- Body of the expansion drum above a transformer tank. The tank's 455 litres of oil swell by up to 8%, and the drum must take all of that.
- Datum: the middle of the drum's level axis, 330 mm above the tank cover.
- Two upright steel plates carry it, 190 mm to each side of the middle. A flat steel disc shuts each end.
- On top, two bosses for M22 fittings: a level gauge 250 mm from the middle and a breather at 120 mm, both toward the low-voltage side.
- The gauge's stem reaches 275 mm down from the drum's crown.
- From below, 100 mm to the other side, comes an oil pipe 22.2 mm in diameter. It ends 132.4 mm below the axis.
- Pressure: 0.3 bar at most.
- Room: 400 mm across, 900 mm long.
- One per transformer, 120 a year.

The swell is 0.08 × 455 = 36.4 litres, and that sizes the drum. I saw it from steel tube, 304.8 mm across with a 3 mm wall, which welds to the plates, discs and pipe.

At 640 mm long it holds π/4 × 298.8² × 640 = 44.9 litres. About 1 litre lies below the mouth of the pipe and never returns to the tank, so nearly 44 are usable. A 273 mm tube of the same length and wall would hold only 35.8 litres, and the gauge's stem would strike its floor.

Pressure hardly loads the wall: 0.03 × 298.8 / (2 × 3) = 1.5 MPa.

Three holes are drilled. The two on top are 23 mm, 1 mm wider than the M22 threads of the bosses above them. The one below is 22.5 mm, close round the pipe for its weld. The pipe's mouth stands 17 mm above the drum's floor, so water and sludge settle beneath it.

The model, in CadQuery:

```python
"""Conservator, from the middle of its axis: Z runs along it toward the LV side, and Y is up."""

import cadquery as cq

BOSS_THREAD = 22
CONSERVATOR = (304.8, 3, 640)
CONSERVATOR_FITTINGS = {"Level gauge": -250, "Breather": -120}  # along it, on the LV side
OIL_PIPE_HOLE = 22.5
OIL_PIPE_Y = 100


d, wall, long = CONSERVATOR
drum = (
    cq.Workplane("XY")
    .workplane(offset=-long / 2)
    .circle(d / 2)
    .circle(d / 2 - wall)
    .extrude(long)
)
fitting_holes = (
    cq.Workplane("XZ")
    .pushPoints([(0, -y) for y in CONSERVATOR_FITTINGS.values()])
    .circle((BOSS_THREAD + 1) / 2)
    .extrude(-d)
)
oil_pipe_hole = cq.Workplane("XZ").center(0, -OIL_PIPE_Y).circle(OIL_PIPE_HOLE / 2).extrude(d)

result = drum.cut(fitting_holes).cut(oil_pipe_hole)
```
